In a hand tube cutter this piece carries the cutting wheel and is driven 34 mm along a guide 14.10 mm wide and 9.56 mm high, which also has a central channel 11.2 wide and 15.7 high for anything behind 43 mm. Measured rearward from the wheel's axle, an M8 x 1.25 left-hand spindle on the centreline has its tip at 11.9 mm when the jaw is open and 45.9 mm when closed; the spindle's collar stops the opening at 58 mm, and a shoulder in the frame stops the closing at 43 mm. The wheel is 18.5 mm across with a hub 5 mm wide, its 4.97 mm axle has a head 5.85 mm across flats seated 6 mm from the wheel's plane and a 5.6 mm screw head 6.2 mm out on the other side, and the wheel pushes back with up to 2,200 N; 50,000 a year.

The shape is a fork, a long window and a nut in one piece, so I die-cast it in zinc, parted at mid height, and machine only what must fit.

The body is 14.0 x 9.5 mm, which leaves 0.10 and 0.06 mm of play. Height matters more, because it lets the wheel roll out of its track. The fork is sawn 5.05 mm wide and the axle hole goes through both cheeks in line.

The window is 8.5 mm wide for the M8 spindle. Its side bars carry 2,200 N at about 45 MPa. At 9.5 mm height only 0.75 mm would remain above and below the thread, so the tail grows to 14.5 mm, narrowed to 10.4 mm to pass down the channel. Its front shoulders also make the closing stop. At full closing 9 mm of full thread still engages.

A 6 mm slot in one cheek keeps the axle's head from turning, and a round sink takes the screw.

CAD program (FreeCAD, mm):

```python
"""Slide."""

import math

import FreeCAD as App
import Part
from FreeCAD import Vector

CORE_DRAFT = 3
CAST_STOCK = 0.3
WHEEL_D = 18.5
WHEEL_BORE = 5
HUB_W = 5
KEY_W, KEY_END, KEY_FLOOR = 6, 2.5, -6  # a slot in the far cheek keeps the axle's head from turning
AXLE_SINK_Z, AXLE_SINK_D = 6.1, 6
SLIDE_W, SLIDE_H, SLIDE_NOSE, SLIDE_TAIL = 14, 9.5, -4.2, 58
SLIDE_DRAFT, SLIDE_EDGE_R, FLANK_STOCK = 1.5, 0.9, 0.5
FORK_W, FORK_ROOT = HUB_W + 0.05, 9.75
WINDOW_X, WINDOW_W = 11.5, 8.5  # room for the spindle
NUT_X, NUT_W, NUT_H, NUT_MOUTH = 43, 10.4, 14.5, 2.2  # its shoulders stop the closing; its mouth clears the thread's end
THREAD_D = 8

X, Y, Z = Vector(1, 0, 0), Vector(0, 1, 0), Vector(0, 0, 1)


def rounded(x0, x1, side, r0, r1, z):
    """A rectangle at height z, its corners rounded by r0 at x0 and by r1 at x1."""
    arcs = [
        Part.makeCircle(r, Vector(x, y, z), Z, angle, angle + 90)
        for x, y, r, angle in (
            (x1 - r1, side - r1, r1, 0),
            (x0 + r0, side - r0, r0, 90),
            (x0 + r0, r0 - side, r0, 180),
            (x1 - r1, r1 - side, r1, 270),
        )
    ]
    edges = []
    for arc, following in zip(arcs, arcs[1:] + arcs[:1]):
        edges += [arc, Part.makeLine(arc.Vertexes[-1].Point, following.Vertexes[0].Point)]
    return Part.Wire(edges)


def drafted(x0, x1, side, r0, r1, height, draft):
    """A rounded block that rises from mid height along +y and narrows by the draft."""
    d = height * math.tan(math.radians(draft))
    block = Part.makeLoft([
        rounded(x0, x1, side, r0, r1, 0),
        rounded(x0 + d, x1 - d, side - d, r0 - d, r1 - d, height),
    ], True, True)
    return block.rotated(Vector(), X, -90)


def slide_casting():
    """The slide as cast, parted at mid height, with stock on the faces that run."""
    side, nut_side, nut_x = SLIDE_W / 2 + FLANK_STOCK, NUT_W / 2 + FLANK_STOCK, NUT_X - FLANK_STOCK
    half = drafted(SLIDE_NOSE, SLIDE_TAIL, side, 2.5, 1.6, SLIDE_H / 2 + CAST_STOCK, SLIDE_DRAFT)
    outer = max(half.Faces, key=lambda face: face.CenterOfMass.y)
    half = half.makeFillet(SLIDE_EDGE_R, outer.Edges)
    d = NUT_H / 2 * math.tan(math.radians(SLIDE_DRAFT))
    nut = Part.makeWedge(
        nut_x, 0, -nut_side, d - nut_side, nut_x + d,
        SLIDE_TAIL, NUT_H / 2, nut_side, nut_side - d, SLIDE_TAIL - d,
    )
    half = half.fuse(nut)
    for x0, x1, width in ((WINDOW_X, nut_x, WINDOW_W), (SLIDE_NOSE - 3, FORK_ROOT - 0.6, FORK_W - 1)):
        half = half.cut(drafted(x0, x1, width / 2, 0.5, 0.5, NUT_H, -CORE_DRAFT))
    half = half.removeSplitter()
    return half.fuse(half.mirror(Vector(), Y)).removeSplitter()


# the faces that run, cut to size
slide = (
    Part.makeBox(3 * SLIDE_TAIL, SLIDE_H, SLIDE_W, Vector(-1.5 * SLIDE_TAIL, -SLIDE_H / 2, -SLIDE_W / 2))
    .fuse(Part.makeBox(SLIDE_TAIL, NUT_H + 1, NUT_W, Vector(NUT_X, -(NUT_H + 1) / 2, -NUT_W / 2)))
    .common(slide_casting())
)

# the mouth of the feed thread, and the sink of the axle's screw
mouth = Part.makeCone(
    THREAD_D / 2 + 0.15, THREAD_D / 2 + 0.2, NUT_MOUTH, Vector(SLIDE_TAIL - NUT_MOUTH, 0, 0), X
)
top = SLIDE_W / 2 + FLANK_STOCK
sink = Part.makeCone(
    AXLE_SINK_D / 2, AXLE_SINK_D / 2 + 0.05, top - AXLE_SINK_Z, Vector(0, 0, AXLE_SINK_Z)
)
slide = slide.cut(mouth).cut(sink)

# fork for the wheel, with its axle's bore and key slot
fork = Part.makeBox(WHEEL_D, WHEEL_D, FORK_W, Vector(FORK_ROOT - WHEEL_D, -WHEEL_D / 2, -FORK_W / 2))
bore = Part.makeCylinder(WHEEL_BORE / 2, 2 * SLIDE_W, Vector(0, 0, -SLIDE_W))
key = Part.makeBox(
    SLIDE_W, KEY_W, SLIDE_W, Vector(KEY_END - SLIDE_W, -KEY_W / 2, KEY_FLOOR - SLIDE_W)
).fuse(Part.makeCylinder(KEY_W / 2, SLIDE_W, Vector(KEY_END, 0, KEY_FLOOR - SLIDE_W)))
slide = slide.cut(fork).cut(bore).cut(key)

# feed thread
thread = Part.makeCylinder(THREAD_D / 2, SLIDE_TAIL - NUT_X + 1, Vector(NUT_X - 1, 0, 0), X)
result = slide.cut(thread).removeSplitter()
Part.show(result)
```
